This body holds the main spool of a pilot-operated directional valve and all its large passages. Datum: the sole, below the spool's middle; sizes in mm.

- Subplate: ISO 4401-08. Along the spool, P lies at 0, A at 23.8, B at −23.8, T at 47.6. The far M12 bolts lie at 77.
- Spool: 25 diameter, moving 9 each way. Its inner lands have full diameter from 14.3 to 33.3 either side of the middle and must lap A and B by 2. Washers of 32 diameter rest 72 from the middle.
- End covers: 33 mm chambers, four M12 screws on a 43 square, reaching 34.5 below the spool's axis.
- Pilot on top: ISO 4401-03. Its P and T join X and Y; its A and B feed the end chambers.
- Selectors: two more ways join the pilot's P and T to the main P and T. An M5 plug forces a 4 mm ball into a seat to shut each. Plug and ball come out only for internal supply, at 250 bar at most, or internal drain; the subplate's X or Y is then blanked.

Pressures: 320 bar in P, A and B, 250 in pilot passages, 150 in T. Flow 200 l/min. We need 1,500 a year.

Large passages that turn from spool to sole call for a cored sand casting, in ductile iron GJS-600 for the pressure.

The core forms five ring chambers, 38 mm in diameter and 12 mm wide, at the ports' 23.8 mm pitch. An arch joins the two tank rings, since the sole has only one T port.

A cast edge can't hold a 2 mm lap, so A and B are machined 15 mm wide, with edges 16.3 and 31.3 mm from the middle. The bore is honed to 25.000–25.006 mm. It ends at shoulders 72 mm out, where 33 mm chambers begin.

The spool's axis lies 37.5 mm above the sole, which keeps the covers 3 mm off the subplate. Bays make room for the bolts, and the ribs between them cover the throats to the ports.

Drillings of 3 mm link the pilot to X, Y and the end chambers. Each starts on a milled flat, so that the drill doesn't wander. Two more, tapped M5 for the selector plugs, run from the pilot's P and T to the main P chamber and the tank arch. Left open, the first would let 320 bar into pilot passages meant for 250.

CAD program (build123d, mm):

```python
"""Main body."""

from functools import cache
from math import radians, tan
from build123d import *

BOLT_X, BOLT_NEAR, BOLT_FAR, BOLT_MID = 46.05, -53.2, 77, {1: 23.8, -1: 0}
BOLTS = [(s * BOLT_X, y) for s in (1, -1) for y in (BOLT_NEAR, BOLT_MID[s], BOLT_FAR)]
BOLT_HOLE, SPOT_D, SPOT_DEPTH, SPOT_RIM = 13.5, 20, 1.5, 21.5
PITCH, PORT_X, PORT_D, PORT_DEPTH = 23.8, 28.55, 20, 19
PORTS = {"P": (PORT_X, 0), "T": (PORT_X, 2 * PITCH), "A": (-PORT_X, PITCH), "B": (-PORT_X, -PITCH)}
XY_PORTS, XY_D, XY_MEET = {"X": (-26.95, 59.5), "Y": (27.05, -35.7)}, 5.5, 34
PORT_RECESS = (33.8, 2.3)
XY_RECESS = (18.8, 1.9)
PINS, PIN_D, PIN_L, PIN_OUT, PIN_HOLE = [(50.85, -17.5), (-BOLT_X, 2 * PITCH)], 6, 12, 3, 10
DRAFT, STOCK, EDGE_R, ROOT_R, EDGE_BREAK = 1, 3, 2, 3, 0.5
BODY_L, BODY_W, BODY_H, AXIS_Z = 180, 67, 76, 37.5
FOOT_W, FOOT_H, FOOT_R = 116, 28, 12
RIB_TOP_W, RIB_KNEE, RIB_R = 70, 30, 6
BAY_R, BAY, NEAR_BAY = 13, (8.5, 28), (11.5, 10)  # bays round the bolts: half width at the back, flare
PILOT_Y, PAD_L, PAD_W, PAD_Z = -9, 69, 45, 100
RAMP_Z, RAMP_TOE, RAMP_R = 90, BODY_H + 0.5, 4.5  # hollow sweeps from under the pad, which run out level at the body's ends
BORE, BORE_L, CHAMBER_D = 25, 144, 33
RING_D, RING_W, METER_D, METER_W = 38, 12, 30, 15  # ring chambers, and the machined edges of A and B
THROAT, LOBE = (25, 20.5, 27), (-20.5, 51, 11)  # x, z and width where a ring's branch ends
ARCH, ARCH_W, ARCH_H = [(49, 52.5), (33.5, 68)], 24, 12  # joins the tank chambers
DUCT_D, DUCT_IN, DUCT_UNDER, DUCT_BACK = 3, 14.3, 3, 1  # pilot drillings: start over the spool's axis, end under the pad, start behind a mouth's middle
DUCT_SPOT = (3.5, 8)  # milled flat, so that the drill starts square
SELECTOR_TAP = 18.5
SELECTOR_DRILL = 20
M5_CORE = 4.2
COVER_TAP, COVER_DRILL = 21.5, 24.5
MOUTH_BREAK = 0.5
SCREW_SQUARE = 43
COVER_SCREWS = [(a * SCREW_SQUARE / 2, b * SCREW_SQUARE / 2) for a, b in ((1, 1), (-1, 1), (-1, -1), (1, -1))]
NG6_PORTS = {"P": (-10.4, -1.25), "T": (10.4, -1.25), "A": (0, 7.55), "B": (0, -9.95)}
NG6_BOLTS = [(15.5, 20.25), (16.25, -20.25), (-16.25, -20.25), (-15.5, 20.25)]
NG6_MOUTH = (7.5, 3)
NG6_TAP = 9.5
NG6_DRILL = 11
PAD_MOUTH, NG6_PIN, NG6_PIN_HOLE = (NG6_MOUTH[0], 7), (-16.25, -12.75), (4, 5)
TIGHT = 0.02
UP = (Align.CENTER, Align.CENTER, Align.MIN)
DOWN = (Align.CENTER, Align.CENTER, Align.MAX)
LEAN = tan(radians(DRAFT))


def on_pad(x, y, z=0):
    return (x, y + PILOT_Y, PAD_Z + z)


def from_pad(port, end):
    """A drilling that starts at the back of a port's mouth, to pass deep under the seal."""
    middle = Vector(on_pad(*NG6_PORTS[port]))
    return tuple(middle + (middle - Vector(*end, PAD_Z)).normalized() * DUCT_BACK), (*end, XY_MEET)


DUCTS = [from_pad("P", XY_PORTS["X"]), from_pad("T", XY_PORTS["Y"]),
         *[((0, s * BODY_L / 2, AXIS_Z + DUCT_IN), on_pad(*NG6_PORTS[port], -DUCT_UNDER)) for port, s in (("A", 1), ("B", -1))]]
SELECTORS = [(on_pad(*NG6_PORTS["P"]), (-22, 0, 52)), (on_pad(*NG6_PORTS["T"]), (7, PILOT_Y, 70))]


def turned(profile):
    """A solid of revolution about Z from (radius, z) corners."""
    with BuildPart() as part:
        with BuildSketch(Plane.XZ):
            with BuildLine():
                Polyline(*profile, close=True)
            make_face()
        revolve(axis=Axis.Z)
    return part.part


def point(d, angle=140):
    """The length of a drill's point."""
    return d / 2 * tan(radians(90 - angle / 2))


def drilled(d, depth, angle=140):
    """The room that a drill leaves, down from z = 0."""
    return turned([(0, 0), (d / 2, 0), (d / 2, -depth), (0, -depth - point(d, angle))])


def tapped(d, depth, core, core_depth, angle=140):
    return turned([(0, 0), (d / 2, 0), (d / 2, -depth), (core / 2, -depth), (core / 2, -core_depth), (0, -core_depth - point(core, angle))])


def lead_in(d):
    """The chamfer at a bore's mouth, down from z = 0."""
    return turned([(0, 0), (d / 2 + MOUTH_BREAK, 0), (d / 2, -MOUTH_BREAK), (0, -MOUTH_BREAK)])


def mouth(start, end):
    """The place at the mouth of a slanting hole, with Z pointing out of it."""
    return Plane(start, z_dir=Vector(start) - Vector(end)).location


def length(start, end):
    return (Vector(end) - Vector(start)).length


def outward(side, y, z):
    """A place on a spool's axis, with Z pointing out of the near (-1) or far (1) end and Y up."""
    return Plane((0, y, z), x_dir=(-side, 0, 0), z_dir=(0, side, 0)).location


def creases(part):
    """The edges at which two faces meet at an angle."""
    faces = {}
    for face in part.faces():
        for edge in face.edges():
            faces.setdefault(edge, []).append(face)
    return ShapeList(e for e, f in faces.items() if len(f) == 2 and f[0].normal_at(e @ 0.5).get_angle(f[1].normal_at(e @ 0.5)) > 3)


def cast_edge(edge):
    return edge.center().Z > 0 and abs(edge.center().Y) < BODY_L / 2


def rims(part, *sides):
    """The outlines of the faces that lie furthest toward these sides."""
    return [part.faces().sort_by(Axis((0, 0, 0), side))[-1].outer_wire() for side in sides]


def bay(side, y0, y1, wide, flare):
    """The room above the foot round a bolt."""
    back, deep = BODY_W / 2 - FOOT_H * LEAN, FOOT_W / 4
    wider = wide + deep * tan(radians(flare))
    corners = [(back, y0 - wide), (back + deep, y0 - wider), (back + deep, y1 + wider), (back, y1 + wide)]
    with BuildPart() as part:
        with BuildSketch(Plane.XY.offset(FOOT_H)) as plan:
            Polygon(*[(side * x, y) for x, y in corners][::side], align=None)
            fillet(plan.vertices().filter_by(lambda v: abs(v.X) < BODY_W / 2), BAY_R)
        extrude(amount=BODY_H)
        draft(part.faces().filter_by(Plane.XY, reverse=True), Plane.XY.offset(FOOT_H), -DRAFT)
        fillet(part.edges().group_by(Axis.Z)[0], ROOT_R)
    return part.part


def ribbed_middle():
    """The casting between its corner bolts: sloping flanks with a bay round each bolt."""
    half = [(FOOT_W / 2 + STOCK * LEAN, -STOCK), (FOOT_W / 2 - RIB_KNEE * LEAN, RIB_KNEE), (RIB_TOP_W / 2, BODY_H)]
    with BuildPart() as part:
        with BuildSketch(Plane.XZ) as section:
            Polygon(*half, *[(-x, z) for x, z in half[::-1]], align=None)
            fillet(section.vertices().filter_by(lambda v: v.Y > 0), RIB_R)
        extrude(amount=BODY_L / 2 + STOCK, both=True)
        for s, mid in BOLT_MID.items():
            add([bay(s, -BODY_L, BOLT_NEAR, *NEAR_BAY), bay(s, mid, mid, *BAY), bay(s, BOLT_FAR, BODY_L, *BAY)], mode=Mode.SUBTRACT)
        fillet(creases(part.part).filter_by(cast_edge), EDGE_R)
    return part.part


def hump():
    """The pilot's pad and its two ramps, over the tank arch."""
    with BuildPart() as part:
        with BuildSketch(Plane.YZ) as side:
            with BuildLine():
                for s in (1, -1):
                    end, knee = s * (BODY_L / 2 + STOCK + 1), (PILOT_Y + s * (PAD_L / 2 + 1), RAMP_Z)
                    Polyline((0, AXIS_Z), (end, AXIS_Z), (end, RAMP_TOE))
                    TangentArc((end, RAMP_TOE), knee, tangent=(-s, 0))
                    Polyline(knee, (PILOT_Y + s * PAD_L / 2, PAD_Z + STOCK), (0, PAD_Z + STOCK))
            make_face()
            fillet(side.vertices().filter_by(lambda v: RAMP_TOE + 1 < v.Y < PAD_Z), RIB_R)
        extrude(amount=PAD_W / 2, both=True)
        draft(part.faces().filter_by(Plane.YZ), Plane.XY.offset(PAD_Z), DRAFT)
        fillet(creases(part.part).filter_by(cast_edge).filter_by_position(Axis.Z, BODY_H, PAD_Z + 1), RAMP_R)
    return part.part


@cache
def body_casting():
    """The outside of the main body as cast, with stock on sole, ends and pad."""
    span, middle = BOLT_FAR - BOLT_NEAR, (BOLT_FAR + BOLT_NEAR) / 2
    with BuildPart() as ribs:
        add(ribbed_middle())
        with Locations((0, middle)):
            Box(2 * FOOT_W, span, 2 * PAD_Z, mode=Mode.INTERSECT)
    with BuildPart() as part:
        with BuildSketch(Plane.XY.offset(-STOCK)):
            with Locations((0, middle)):
                RectangleRounded(FOOT_W, span + 2 * FOOT_R + 1, FOOT_R)
        extrude(amount=STOCK + FOOT_H)
        draft(part.faces().filter_by(Plane.XY, reverse=True), Plane.XY, DRAFT)
        fillet(part.edges().group_by(Axis.Z)[-1], EDGE_R)
        with BuildSketch(Plane.XZ) as trunk:
            with Locations((0, -STOCK)):
                Trapezoid(BODY_W + 2 * STOCK * LEAN, STOCK + BODY_H, 90 - DRAFT, align=(Align.CENTER, Align.MIN))
            fillet(trunk.vertices().group_by(Axis.Y)[-1], EDGE_R)
        extrude(amount=BODY_L / 2 + STOCK + 1, both=True)
        fillet(creases(part.part).filter_by(cast_edge), ROOT_R)
        with Locations((0, middle)):
            Box(2 * FOOT_W, span, 2 * PAD_Z, mode=Mode.SUBTRACT)
        add(ribs.part)
        add(hump())
        fillet(creases(part.part).filter_by(cast_edge).filter_by_position(Axis.Z, BODY_H - 1, BODY_H + 1), RIB_R)
    return part.part


@cache
def oil_ways():
    """The cored rooms: five rings T, B, P, A, T, their throats to the ports, and the tank arch."""
    with BuildPart() as part:
        for k, side in ((-2, 0), (-1, -1), (0, 1), (1, -1), (2, 1)):
            branches = [(side * THROAT[0], *THROAT[1:])] * abs(side) + [LOBE] * (k == 0)
            with BuildSketch(Plane.XZ.offset(-k * PITCH)) as ring:
                with Locations((0, AXIS_Z)):
                    Circle(RING_D / 2)
                for x, z, wide in branches:
                    SlotCenterPoint((x / 2, (z + AXIS_Z) / 2), (x, z), wide)
            extrude(amount=RING_W / 2, both=True)
        fillet(creases(part.part).filter_by(Axis.Y), RIB_R)
        fillet(creases(part.part), ROOT_R)
        with BuildLine(Plane.YZ) as path:
            FilletPolyline(*ARCH, *[(-y, z) for y, z in ARCH[::-1]], radius=ARCH_H)
        with BuildSketch(Plane(path.line @ 0, x_dir=(1, 0, 0), z_dir=path.line % 0)):
            RectangleRounded(ARCH_W, ARCH_H, 5)
        sweep()
    return part.part


SEAT = (BORE_L - BODY_L) / 2

with BuildPart() as part:
    add(body_casting())
    Box(2 * FOOT_W, BODY_L, PAD_Z, align=UP, mode=Mode.INTERSECT)
    chamfer({edge for rim in rims(part.part, (0, 0, -1), (0, 0, 1), (0, -1, 0), (0, 1, 0)) for edge in rim.edges()}, EDGE_BREAK)
    add(oil_ways(), mode=Mode.SUBTRACT)
    with Locations(outward(1, 0, AXIS_Z)):
        Hole(BORE / 2)
        with Locations((0, 0, PITCH), (0, 0, -PITCH)):
            Cylinder(METER_D / 2, METER_W, mode=Mode.SUBTRACT)
    with Locations(*[outward(s, s * BODY_L / 2, AXIS_Z) for s in (-1, 1)]):
        Hole(CHAMBER_D / 2, -SEAT)
        add(Pos(0, 0, SEAT) * lead_in(BORE), mode=Mode.SUBTRACT)
        with Locations(*COVER_SCREWS):
            add(tapped(12, COVER_TAP, 10.2, COVER_DRILL), mode=Mode.SUBTRACT)
    with Locations(*[(x, y, FOOT_H) for x, y in BOLTS]):
        CounterBoreHole(BOLT_HOLE / 2, SPOT_D / 2, SPOT_DEPTH)
        Cone(0, SPOT_RIM / 2, point(SPOT_RIM), align=DOWN, mode=Mode.SUBTRACT)
    for places, hole, recess in ((PORTS, (PORT_D, PORT_DEPTH), PORT_RECESS), (XY_PORTS, (XY_D, XY_MEET + 3), XY_RECESS)):
        with Locations(*places.values()):
            add(drilled(*hole), rotation=(180, 0, 0), mode=Mode.SUBTRACT)
            Hole(recess[0] / 2, recess[1])
    with Locations(*PINS):
        add(tapped(PIN_D - TIGHT, PIN_L - PIN_OUT, PIN_D - 0.2, PIN_HOLE), rotation=(180, 0, 0), mode=Mode.SUBTRACT)
    with Locations(*[on_pad(*p) for p in NG6_BOLTS]):
        add(tapped(5, NG6_TAP, M5_CORE, NG6_DRILL), mode=Mode.SUBTRACT)
    with Locations(*[on_pad(*p) for p in NG6_PORTS.values()]):
        add(drilled(*PAD_MOUTH), mode=Mode.SUBTRACT)
    with Locations(on_pad(*NG6_PIN)):
        add(drilled(*NG6_PIN_HOLE), mode=Mode.SUBTRACT)
    for duct in DUCTS:
        add(mouth(*duct) * drilled(*DUCT_SPOT, 180), mode=Mode.SUBTRACT)
        add(mouth(*duct) * drilled(DUCT_D, length(*duct)), mode=Mode.SUBTRACT)
    for duct in SELECTORS:
        add(mouth(*duct) * drilled(DUCT_D, length(*duct)), mode=Mode.SUBTRACT)
        add(mouth(*duct) * tapped(5, SELECTOR_TAP, M5_CORE, SELECTOR_DRILL), mode=Mode.SUBTRACT)

result = part.part
```
